The roller of a sweeping robot is driven by a toothed belt on the outside of a swinging steel arm. The belt needs a cover against grit, string and fingers.

Datum: the arm's outer face and the roller's axis. The motor's axis is 283.5 away.
- Roller pulley: 148 across its flanges, up to 33 from the arm; its end screw reaches 43.
- Motor pulley: 34 across, its hub reaching 42. Round it are four screw heads, whose outer edges come to about 50 from the motor's axis as the belt is tensioned.
- Two posts, 49 tall with M6 screws, stand on the line between the axes, 110 and 200 from the roller's.
- Round the roller's axis a radius of 90 is free; outward there is room to 80.
- The arm shakes. The cover comes off for belt changes.
- 200 a year.

At 200 a year a deep, light shell is a case for vacuum forming, here in 3 mm ABS, which takes knocks and doesn't rust. A folded steel box would need welded corners.

The shape is the belt's own outline: 80 radius inside at the roller end, 52 at the motor end, joined by straight walls. The 80 leaves about 4 beside the pulley's flange after draft, and with the wall it stays inside the free 90. The small end is set by the motor's screw heads, not by its little pulley.

The inside is 48 deep. On 49 posts the rim therefore stands 1 off the arm and can't rattle on it, and the top clears the end screw by 6. The walls lean 3 degrees so the cover leaves its tool, and the top edge is rounded so the sheet doesn't thin there. Two 6.6 holes over the posts are the only drilling.

CAD program (FreeCAD, mm):

```python
"""Belt cover. z points outward from the arm; z = 0 is the rim, 1 off the arm's outer face."""

import math
import FreeCAD as App
import Part
from FreeCAD import Vector

CLEAR = {3: 3.4, 4: 4.5, 5: 5.5, 6: 6.6, 8: 9, 10: 11}
ROLLER_AT = (535, 185)
ROLLER_MOTOR_AT = (372, 417)
BELT_COVER_R = (80, 52)
BELT_COVER_H = 48
BELT_COVER_POSTS = (110, 200)
COVER_T = 3


def sin(a):
    return math.sin(math.radians(a))


def cos(a):
    return math.cos(math.radians(a))


def tan(a):
    return math.tan(math.radians(a))


def polar(r, a):
    return r * cos(a), r * sin(a)


def heading(a, b):
    return math.degrees(math.atan2(b[1] - a[1], b[0] - a[0]))


def taut(wheels, grow=0.0, z=0.0):
    """The band drawn round circles (centre, radius), given anticlockwise, at height z."""
    spans = [heading(a, b) - math.degrees(math.acos((ra - rb) / math.dist(a, b))) for (a, ra), (b, rb) in zip(wheels, wheels[1:] + wheels[:1])]
    arcs = []
    for (centre, r), start, end in zip(wheels, spans[-1:] + spans, spans):
        points = [Vector(*centre, z) + Vector(*polar(r + grow, start + (end - start) % 360 * k / 2), 0) for k in range(3)]
        arcs.append(Part.Arc(*points))
    edges = []
    for a, b in zip(arcs, arcs[1:] + arcs[:1]):
        edges += [a.toShape(), Part.LineSegment(a.EndPoint, b.StartPoint).toShape()]
    return Part.Wire(edges)


def belt_cover_body(grow):
    """About the roller's axis, x toward the motor; grown by the wall, the cover's outside."""
    ends = [(0, 0), (math.dist(ROLLER_AT, ROLLER_MOTOR_AT), 0)]
    wheels = list(zip(ends, BELT_COVER_R))
    top = BELT_COVER_H + grow
    body = Part.makeLoft([taut(wheels, grow), taut(wheels, grow - top * tan(3), top)], True, True)
    return body.makeFillet(6 + grow, [e for e in body.Edges if e.CenterOfMass.z > top - 1])


part = belt_cover_body(COVER_T).cut(belt_cover_body(0))
for along in BELT_COVER_POSTS:
    part = part.cut(Part.makeCylinder(CLEAR[6] / 2, COVER_T + 2, Vector(along, 0, BELT_COVER_H - 1)))

result = part
Part.show(result)
```
